This fixed axle carries a robot's hub motor; positions run outward from the tyre's middle. A 6003 bearing (17 mm bore) sits at -33 to -23, held inboard by a circlip, and a 6001 (12 mm bore) at 21 to 29, with a 1 mm wave washer behind it. The stator's carrier, bore 17 mm with a 5 mm keyway, sits at -6 to 6 and passes on 13 N m at most. Inboard, a 16 mm groove holds the axle from -80 to -46, closed by a cap that bears 7 mm below the centre. The motor's lead, three wires of 2.4 mm and one of 3 mm in a soft sleeve with 0.4 mm walls, 8 mm across, starts between carrier and inner bearing and must leave at the inboard end. The tyre may take 725 N. 800 a year.

The lead can only leave through the axle, so it gets an 8.5 mm bore from the inboard end to -7, and a 13 x 7 mm slot into it, which ends at -8. The slot is cut through a 22 mm collar, the thickest part, whose ends also stop the bearing and the carrier. In the slot the wires lie two abreast, at most 5.4 mm wide, or 6.2 mm with the sleeve. In the bore they bundle to 6.2 mm, but the round sleeve measures 8 mm: a bore of 8 mm would leave it no play and could grip it, while 8.5 mm leaves 0.5 mm, so the soft lead can be drawn through.

The worst section is at the clamp's edge, 46 mm from the load: 33 N m on a 16 mm stub with bore and flat is 97 MPa. C45 carries that easily.

The flat, 37 mm long, stops the axle from turning, and its shoulder meets the cap and sets the wheel's position. A 5 mm key takes the 13 N m: 1,530 N on 15 mm² of the seat's side, or 102 MPa.

Flat, slot and key seat are all on the underside, so they can be milled from one side. The piece is turned and drilled first, and the bearing and carrier seats are ground last. For that the outboard end has its centre, and the bore's mouth has a 60° countersink, 10 mm across, since a sharp mouth wouldn't run true on the other centre. The slot's edges, at the collar and in the bore, are rounded by 0.5 mm, since the lead bends over them and sharp ones could cut its 0.4 mm sleeve. The bore runs 1 mm past the slot to leave room for that rounding.

The part in CadQuery (millimetres):

```python
"""Axle; z runs outward from the tyre's middle, and y points up."""

from math import radians, tan
import cadquery as cq

TRACK = 418
CARRIER_T = 12
COVER_BOSS_Z = -36
INNER_BEARING, INNER_BEARING_Z, OUTER_BEARING, OUTER_BEARING_Z = (17, 35, 10, 22.8), -33, (12, 28, 8, 17.1), 21  # 6003-2RS, 6001-2RS
AXLE_D, AXLE_FLAT, AXLE_END, AXLE_BORE, AXLE_COLLAR_D, AXLE_NECK_D, CENTRE_DEPTH = 16, 7, -83, 8.5, 22, 15, 3
BORE_MOUTH_D = 10
BEARING_PLAY = 0.01
HUB_FIT, CLIP_GROOVE_D, CLIP_T, WAVE_WASHER = 0.03, 16.2, 1, (12.3, 17, 1)  # r6, DIN 471
KEY_W = 5
KEY_L = 10
KEY_SEAT = 3
WIRE_SLOT_W = 7
WIRE_SLOT_Z = (-21, -8)
WIRE_SLOT_R = 0.5  # on the edges that the lead bends over
SHAFT_Y = 146
CARRIAGE_R = 17
GROOVE_PLAY = 0.03


def axle_profile():
    (inner, _, inner_w, _), (outer, _, outer_w, _) = INNER_BEARING, OUTER_BEARING
    seat, hub, tip, end = (inner - BEARING_PLAY) / 2, (inner + HUB_FIT) / 2, (outer - BEARING_PLAY) / 2, OUTER_BEARING_Z + outer_w
    collar, groove, neck, half, shoulder = INNER_BEARING_Z + inner_w, INNER_BEARING_Z - CLIP_T - 0.1, AXLE_NECK_D / 2, CARRIER_T / 2, OUTER_BEARING_Z - WAVE_WASHER[2]
    stub = (AXLE_D - GROOVE_PLAY) / 2
    return [(0, AXLE_END), (stub - 0.5, AXLE_END), (stub, AXLE_END + 0.5), (stub, COVER_BOSS_Z - 0.5), (seat, COVER_BOSS_Z), (seat, groove),
            (CLIP_GROOVE_D / 2, groove), (CLIP_GROOVE_D / 2, INNER_BEARING_Z), (seat, INNER_BEARING_Z), (seat, collar), (AXLE_COLLAR_D / 2, collar), (AXLE_COLLAR_D / 2, -half),
            (hub, -half), (hub, half + 0.5), (neck, half + 2.5), (neck, shoulder), (tip, shoulder), (tip, end - 0.5), (tip - 0.5, end),
            (CENTRE_DEPTH * tan(radians(30)), end), (0, end - CENTRE_DEPTH)]


FLAT_END = SHAFT_Y + CARRIAGE_R - TRACK / 2  # the flat's shoulder stops against the cap

bore = (
    cq.Workplane("XY", origin=(0, 0, AXLE_END))
    .circle(AXLE_BORE / 2)
    .extrude(WIRE_SLOT_Z[1] + 2 * WIRE_SLOT_R - AXLE_END)  # past the slot, to leave room for its rounding
)
bore_mouth = cq.Workplane(obj=cq.Solid.makeCone(
    BORE_MOUTH_D / 2, 0, BORE_MOUTH_D / 2 / tan(radians(30)), pnt=cq.Vector(0, 0, AXLE_END)
))  # the inboard centre, for grinding
flat = (
    cq.Workplane("XY")
    .box(AXLE_D, AXLE_D, FLAT_END - AXLE_END, centered=(True, False, False))
    .translate((0, -AXLE_FLAT - AXLE_D, AXLE_END))
)
wire_slot = (
    cq.Workplane("XZ")
    .center(0, sum(WIRE_SLOT_Z) / 2)
    .slot2D(WIRE_SLOT_Z[1] - WIRE_SLOT_Z[0], WIRE_SLOT_W, 90)
    .extrude(AXLE_COLLAR_D)
)
key_seat = (
    cq.Workplane("XZ")
    .workplane(offset=INNER_BEARING[0] / 2 - KEY_SEAT)
    .slot2D(KEY_L, KEY_W, 90)
    .extrude(KEY_W)
)

result = (
    cq.Workplane("XZ")
    .polyline(axle_profile())
    .close()
    .revolve(360, (0, 0, 0), (0, 1, 0))
    .cut(bore)
    .cut(bore_mouth)
    .cut(flat)
    .cut(wire_slot)
    .edges("not |Y")
    .edges(cq.selectors.BoxSelector(
        (-AXLE_COLLAR_D, -AXLE_COLLAR_D, WIRE_SLOT_Z[0] - 0.1), (AXLE_COLLAR_D, -1, WIRE_SLOT_Z[1] + 0.1)
    ))
    .fillet(WIRE_SLOT_R)  # the slot's edges at the collar and in the bore
    .cut(key_seat)
)
```
